In a pipette's four-ring counter, each ring must advance the next by one digit per turn and hold it still in between; three identical parts do this in every pipette, 60,000 a year, stacked 6 mm apart on a Ø1.2 pin that stands 7 mm from the rings' axis, the lowest on a fixed ledge 1.2 mm above the base of its lower ring. From the base of the lower ring, that POM ring has a plain band of R5.3 from 1.4 to 3.5, a locking rim of R5.3 with one notch from 3.5 to 4.7, and two carry teeth reaching up to 5.9. The ring above it has 20 teeth of module 0.5 and shift −0.3 from 6.1 to 7.4, and then a band of R5.3 again. Loads are those of light finger dialling, without oil.

Module 0.5 at 7 mm centres with a 20-tooth ring leaves 2 × 7 / 0.5 − 20 = 8 teeth. Two carry teeth then move the pinion a quarter turn, and that moves the next ring two teeth, or 36°: one digit.

Every other tooth is cut short from below. The four long teeth reach almost 1 mm down beside the locking rim, where two of them lie against it and cannot turn until the notch arrives. The short ones end 0.2 mm above the rim.

Below the teeth is a Ø2.8 hub, 0.3 mm clear of the lower ring's band. The part is 6 mm high, so three of them stack on their hubs and set their own heights. The bore is 1.3 mm.

It is moulded in PA6, because an unlike plastic wears less against POM when run dry.

The model, in FreeCAD:

```python
"""Carry pinion. Its z = 0 is the foot of the hub, 1.2 mm above the base of the lower ring."""

import FreeCAD as App
import Part
from FreeCAD import Vector
from math import acos, cos, degrees, radians, sin, tan

PLAY = 0.1  # of the bore on the pin, in diameter
RING_MODULE = 0.5
CARRY_TEETH = 8
SHIFT = 0.3
BACKLASH = 0.14
RING_PITCH = 6
HUB_Z = 1.25
LOCK_Z = 3.5
CARRY_Z = 4.7
CARRY_PIN_D = 1.2


def polar(radius, angle):
    return Vector(radius * cos(radians(angle)), radius * sin(radians(angle)), 0)


def gear(z, module, teeth, shift, addendum=1):
    """Involute outline at a height, with a tooth on +x."""
    pitch = module * teeth / 2
    base, tip, root = pitch * cos(radians(20)), pitch + module * (addendum + shift), pitch + module * (shift - 1.25)
    involute = lambda r: degrees(tan(acos(base / r)) - acos(base / r))
    half = lambda r: 90 / teeth + degrees((module * shift * tan(radians(20)) - BACKLASH / 4) / pitch) + involute(pitch) - involute(max(r, base))
    flank = [max(base, root), (max(base, root) + tip) / 2, tip]
    edges = []
    for at in (k * 360 / teeth for k in range(teeth)):
        if root < base:
            edges.append(Part.LineSegment(polar(root, at - half(base)), polar(base, at - half(base))).toShape())
        edges.append(Part.Arc(*(polar(r, at - half(r)) for r in flank)).toShape())
        edges.append(Part.LineSegment(polar(tip, at - half(tip)), polar(tip, at + half(tip))).toShape())
        edges.append(Part.Arc(*(polar(r, at + half(r)) for r in reversed(flank))).toShape())
        if root < base:
            edges.append(Part.LineSegment(polar(base, at + half(base)), polar(root, at + half(base))).toShape())
        edges.append(Part.LineSegment(polar(root, at + half(root)), polar(root, at + 360 / teeth - half(root))).toShape())
    return Part.Face(Part.Wire(edges)).translated(Vector(0, 0, z))


long, short = LOCK_Z + 0.3 - HUB_Z, CARRY_Z + 0.3 - HUB_Z
pinion = gear(long, RING_MODULE, CARRY_TEETH, SHIFT, 0.75).extrude(Vector(0, 0, RING_PITCH - long))

# every other tooth is cut short, down to a radius of 1.5
sector = Part.Face(Part.Wire([
    Part.Arc(polar(1.5, -22), polar(1.5, 0), polar(1.5, 22)).toShape(),
    Part.LineSegment(polar(1.5, 22), polar(4, 22)).toShape(),
    Part.LineSegment(polar(4, 22), polar(4, -22)).toShape(),
    Part.LineSegment(polar(4, -22), polar(1.5, -22)).toShape(),
])).extrude(Vector(0, 0, short))
for k in range(CARRY_TEETH // 2):
    pinion = pinion.cut(sector.rotated(Vector(0, 0, 0), Vector(0, 0, 1), k * 360 / (CARRY_TEETH // 2)))

pinion = pinion.fuse(Part.makeCylinder(2.8 / 2, long)).removeSplitter()
pinion = pinion.cut(Part.makeCylinder((CARRY_PIN_D + PLAY) / 2, RING_PITCH + 2, Vector(0, 0, -1)))

result = pinion.removeSplitter()
Part.show(result)
```
